We need a shelf for the drive electronics in a robot's base, above the wheels and around the mast. Coordinates are from the robot's centre, y to the rear, heights from the floor.

Six pillars end at 180 mm with M5 threads, at (±125, −70), (±135, 110) and (±100, 190). The wheels below, 45 wide at x ±210, rise to 176. The mast fills 160 × 160 about the centre and is already standing when the shelf goes in from behind, with its electronics on; cables need room beside the mast. Two motor drivers, each 54 × 116 and warm in use, sit at (±190, −22) with M4 screws 52 before and behind. A controller board, 170 × 100, sits at (0, 152) on six M3 points: 160 × 90, plus the middle of each long side. The load is about 1 kg. One per robot, 100 a year.

The mast decides the outline. A closed plate could not go in after it, so the deck is a U, open to the front: 450 × 296 mm overall, with a notch 208 mm wide that leaves 24 mm on each side of the mast for cables. The arms carry the drivers, and the bridge behind the mast carries the board.

I use 3 mm aluminium 5052, laser-cut. It is stiff enough for 1 kg on six pillars, and it spreads the drivers' heat. It has to stay almost flat underneath, because the wheels come within 4 mm. So there are no folded edges, and the fixings are pressed into the sheet: four 5.4 mm holes take press nuts for the drivers, and six 4.2 mm holes take standoffs for the board. The pillars' screws pass through 5.5 mm holes. The corners have a 10 mm radius, kind to hands and wires.

The part in CadQuery (millimetres):

```python
"""Deck. z = 0 is its underside, 180 mm above the floor; x and y are from the robot's centre."""

import cadquery as cq

CLEAR = {3: 3.4, 4: 4.5, 5: 5.5, 6: 6.6, 8: 9}  # clearance holes
CLINCH_HOLE = 5.4
DECK_T = 3
DECK_OUTLINE = [(104, 94), (104, -84), (225, -84), (225, 135), (145, 212)]  # the left half
PILLARS = [(hand * x, y) for hand in (1, -1) for x, y in ((125, -70), (135, 110), (100, 190))]
DRIVER_X, DRIVER_Y, DRIVER_SCREW_PITCH = 190, -22, 104
CHASSIS_BOARD = (170, 100)
CHASSIS_BOARD_Y = 152
BOARD_INSET = 5
STANDOFF_D = 4.2


def corners(width, height, x=0, y=0):
    return [(x + i * width / 2, y + k * height / 2) for i in (-1, 1) for k in (-1, 1)]


def board_holes(size, x=0, y=0):
    """At the corners, and midway along a long board."""
    spots = corners(size[0] - 2 * BOARD_INSET, size[1] - 2 * BOARD_INSET, x, y)
    return spots + [(x, level) for _, level in spots[:2] if size[0] > 100]


deck = (
    cq.Workplane("XY")
    .polyline(DECK_OUTLINE + [(-x, y) for x, y in DECK_OUTLINE[::-1]])
    .close()
    .extrude(DECK_T)
    .edges("|Z")
    .fillet(10)
    .faces(">Z")
    .workplane(origin=(0, 0, DECK_T))
    .pushPoints(PILLARS)
    .hole(CLEAR[5])
    .pushPoints(corners(2 * DRIVER_X, DRIVER_SCREW_PITCH, 0, DRIVER_Y))
    .hole(CLINCH_HOLE)
    .pushPoints(board_holes(CHASSIS_BOARD, 0, CHASSIS_BOARD_Y))
    .hole(STANDOFF_D)
)

result = deck
```
